Two of these hold a small motor's whole body together, so we need 60,000 a year. Take the seat under the head as datum.

- The bolt passes through aluminium housings with 3.4 mm holes, 95 mm in total.
- There it meets an M3 thread in cast aluminium, cut 5.8 mm deep, with the drill going 6.6 mm deep.
- The head lies at the bottom of a 5.8 mm counterbore, 10.5 mm deep, and is tightened from that end.
- Friction in the seams, at about 20 mm radius, must carry 0.955 N m of motor torque. At a friction of 0.15 that takes 160 N from each bolt.
- The body warms from 20 to 90 °C, and the bolts with it.

A cover closes the counterbores, but assembly is in ordinary damp air.

Heat, not torque, loads this bolt. Aluminium outgrows steel by 11×10⁻⁶ × 70 K. If the housings didn't yield at all, that would add 162 N/mm² in the 3 mm shank, or about 1.1 kN, and some 230 N/mm² at the thread. The 160 N needed for friction is small beside it. I therefore use 23MnB4 hardened to class 10.9, which leaves room for a firm preload as well.

The length is 100 mm: 95 mm of grip and 5 mm in the thread, with 0.8 mm of cut thread to spare so the tip never bottoms.

A cylindrical head of 5.5 mm, 3 mm high, fits the counterbore with 0.15 mm all round. Only an internal drive can be reached down there, so it has a 2.5 mm hexagon socket. Head and socket are cold-formed, the thread is rolled at the tip, and zinc protects the steel.

The part in build123d (millimetres):

```python
"""Tie bolt."""

from build123d import *

TIE_M = 3
TIE_L = 100


def half_section(*points):
    """Points (diameter, z) of a piece or a cut that is revolved about z."""
    with BuildSketch(Plane.XZ) as section:
        with BuildLine():
            Polyline([(d / 2, z) for d, z in points], close=True)
        make_face()
    return section.sketch


size = TIE_M
length = TIE_L

head, key = {2: (3.8, 1.5), 2.5: (4.5, 2), 3: (5.5, 2.5)}[size]
with BuildPart() as screw:
    revolve(half_section((0, size), (head - 0.4, size), (head, size - 0.2), (head, 0), (size, 0), (size, -length + 0.3), (size - 0.6, -length), (0, -length)), Axis.Z)
    with BuildSketch(Plane.XY.offset(size)):
        RegularPolygon(key / 2, 6, major_radius=False)
    extrude(amount=-size / 2, mode=Mode.SUBTRACT)

result = screw.part
```
